- Job: carries the two guide rails of a sliding table on the steel deck of a soldering robot.
- Datum: deck face, middle of the track; x along the travel, y across.
- Rails: 15 mm wide, 440 mm long, at y ±28, undersides at z 5; M3 screws every 40 mm from x -178 to 222. They must lie parallel.
- Deck dowels: 4 mm, at x ±200, y 40.
- Belt wheels between the rails, 21 mm over their flanges, from z 2: motor at x 245, idler at x -178 with 6 mm of slide.
- Belt clamp: its screw is reached from the +y side at x -121, z 11, before the rails go on.
- Home switch: x -214, y -39, seat at z 5; two M3 screws 16 mm apart; 5 mm lead downward.
- End plates with buffers bear on the ends at x -226 and 269.
- Room: the moving saddle passes at z 21.
- Load: 12 kg moving at up to 0.6 m/s.
- 600 a year.

The section is the same over the whole length, and 600 beds use 297 m of it a year, so an extruded 6063 profile pays. Milling is left to the seats and openings.

Both rail seats are cut in one set-up, 1 mm into the lands. That leaves an inner shoulder for each rail, so the rails come out parallel without a gauge. The lands are 5 mm thick under the rails and take the M3 threads.

Between them a 37 mm channel with a 2 mm floor clears the belt wheels. The floor is opened by 25 mm for the motor's pulley and by a slot for the idler.

The side walls are 15 mm thick. They hold six sunk M5 screws to the deck and two M4 threads in each end for the buffer plates. Their tops at z 19.5 pass the saddle with 1.5 mm to spare. A 7 mm hole through one wall admits the key for the belt clamp. The clamp is tightened before the rail on that side goes on, as the rail then stands in the key's way.

One dowel gets a round hole and the other a slot, so spacing errors do not jam the bed.

The model, in FreeCAD:

```python
"""Y bed. Its z starts at the deck's underside, 6 mm below the deck face that is the brief's datum."""

import FreeCAD as App
import Part
from FreeCAD import Vector

RIGHT = Vector(1, 0, 0)
LEFT = Vector(-1, 0, 0)
BACK = Vector(0, 1, 0)
UP = Vector(0, 0, 1)
BOTH = (-1, 1)
PITCH = {3: 0.5, 4: 0.7, 5: 0.8, 6: 1, 8: 1.25}
TAP_DRILL = {3: 2.5, 4: 3.3, 5: 4.2, 6: 5, 8: 6.8}
CLEARANCE = {3: 3.4, 4: 4.5, 5: 5.5, 6: 6.6, 8: 9}
COUNTERBORE = {3: (6.5, 3.2), 4: (8, 4.4), 5: (10, 5.4), 6: (11, 6.5), 8: (15, 8.6)}  # diameter, depth
DOWEL = (4, 16)
LEAD_IN = 0.5
PROFILE_R = 0.8
WALL, SEAT, CHANNEL, GAUGE = 6, 11, 18.5, 28
RAIL_15 = dict(width=15, height=10, waist=12.6, pitch=40)  # miniature profile rail 15
SHOULDER, RAIL_GROOVE = SEAT + 1, (GAUGE - RAIL_15["width"] / 2, 44.2)  # both seats are milled in one set-up; each rail lies against the inner shoulder
WHEEL_LOW = 8
WHEEL_H = 18
FLANGE_D = 21
IDLER_SLIDE = 6
BELT_Z = WHEEL_LOW + WHEEL_H / 2
KEY_WAY = 7
SENSOR_Y = 39
SENSOR_HOLES = 16
SENSOR_LEAD = 5
TRACK_HALF = 60
Y_ENDS = (-226, 269)
Y_WALL_IN, Y_WALL_TOP, Y_FLOOR = 45, 25.5, 8
Y_BED_SCREWS = [(u, s * 52.5) for u in (-170, 22, 214) for s in BOTH]
Y_END_SCREWS = [(s * 49, 18) for s in BOTH]
Y_RAIL = 440
Y_RAIL_AT = 22
Y_IDLER = -178
Y_MOTOR = 245
Y_SENSOR, Y_DOWELS = -214, [(-200, 40), (200, 40)]
Y_POSE = -121


def level(points, z):
    return [(x, y, z) for x, y in points]


def sideways(points, x):
    return [(x, y, z) for y, z in points]


def block(xs, ys, zs, r=0):
    size = [abs(v[1] - v[0]) for v in (xs, ys, zs)]
    bar = Part.makeBox(*size, Vector(min(xs), min(ys), min(zs)))
    if r:
        upright = [e for e in bar.Edges if e.BoundBox.ZLength > size[2] / 2]
        bar = bar.makeFillet(r, upright)
    return bar


def drill(part, points, out, d, depth, lead_in=0):
    """Holes sunk into the face that looks toward out."""
    inward = out * -1
    part = part.cut([Part.makeCylinder(d / 2, depth, Vector(*p), inward) for p in points])
    if lead_in:
        part = part.cut([Part.makeCone(d / 2 + lead_in, d / 2, lead_in, Vector(*p), inward) for p in points])
    return part


def tap(part, points, out, m, depth, blind=False):
    part = drill(part, points, out, m, depth)
    if blind:
        part = drill(part, points, out, TAP_DRILL[m], depth + 3 * PITCH[m])
    return part


def counterbore(part, points, out, m, depth):
    part = drill(part, points, out, CLEARANCE[m], depth)
    return drill(part, points, out, *COUNTERBORE[m])


def rail_holes(rail, length):
    count = int((length - 10) // rail["pitch"]) + 1
    return [(k - (count - 1) / 2) * rail["pitch"] for k in range(count)]


def rail_screws(length, at, z):
    return [(at + u, s * GAUGE, z) for s in BOTH for u in rail_holes(RAIL_15, length)]


def idler_slot(part, at, width, top, depth):
    return part.cut(block((at[0] - IDLER_SLIDE / 2 - width / 2, at[0] + IDLER_SLIDE / 2 + width / 2),
                          (at[1] - width / 2, at[1] + width / 2), (top - depth, top), width / 2 - 0.25))


def rail_seats(part, ends, rail, rail_at):
    for s in BOTH:
        part = part.cut(block(ends, [s * v for v in RAIL_GROOVE], (SEAT, SHOULDER)))
    return tap(part, rail_screws(rail, rail_at, SEAT), UP, 3, SEAT)


def y_bed_profile():
    half = [(CHANNEL, Y_FLOOR), (CHANNEL, SHOULDER), (Y_WALL_IN, SHOULDER), (Y_WALL_IN, Y_WALL_TOP), (TRACK_HALF, Y_WALL_TOP), (TRACK_HALF, WALL)]
    outline = [Vector(*p) for p in sideways(half + [(-v, w) for v, w in half[::-1]], Y_ENDS[0])]
    length = Y_ENDS[1] - Y_ENDS[0]
    profile = Part.Face(Part.makePolygon(outline + outline[:1])).extrude(RIGHT * length)
    return profile.makeFillet(PROFILE_R, [e for e in profile.Edges if e.BoundBox.XLength > length / 2])


pad = SEAT - WALL
bed = y_bed_profile()
bed = rail_seats(bed, Y_ENDS, Y_RAIL, Y_RAIL_AT)
bed = drill(bed, [(*Y_DOWELS[0], SEAT)], UP, DOWEL[0], pad, LEAD_IN)
bed = idler_slot(bed, Y_DOWELS[1], DOWEL[0], SEAT, pad)
bed = drill(bed, [(Y_POSE, TRACK_HALF, BELT_Z)], BACK, KEY_WAY, TRACK_HALF - Y_WALL_IN)  # for the key of the belt clamp
bed = tap(bed, [(Y_SENSOR + s * SENSOR_HOLES / 2, -SENSOR_Y, SEAT) for s in BOTH], UP, 3, pad)
bed = drill(bed, [(Y_SENSOR, -SENSOR_Y, SEAT)], UP, SENSOR_LEAD + 0.5, pad)
bed = counterbore(bed, level(Y_BED_SCREWS, Y_WALL_TOP), UP, 5, Y_WALL_TOP - WALL)
bed = drill(bed, [(Y_MOTOR, 0, Y_FLOOR)], UP, FLANGE_D + 4, Y_FLOOR - WALL)
bed = idler_slot(bed, (Y_IDLER, 0), FLANGE_D + 4, Y_FLOOR, Y_FLOOR - WALL)
for u, out in zip(Y_ENDS, (LEFT, RIGHT)):
    bed = tap(bed, sideways(Y_END_SCREWS, u), out, 4, 12, blind=True)

result = bed.removeSplitter()
Part.show(result)
```
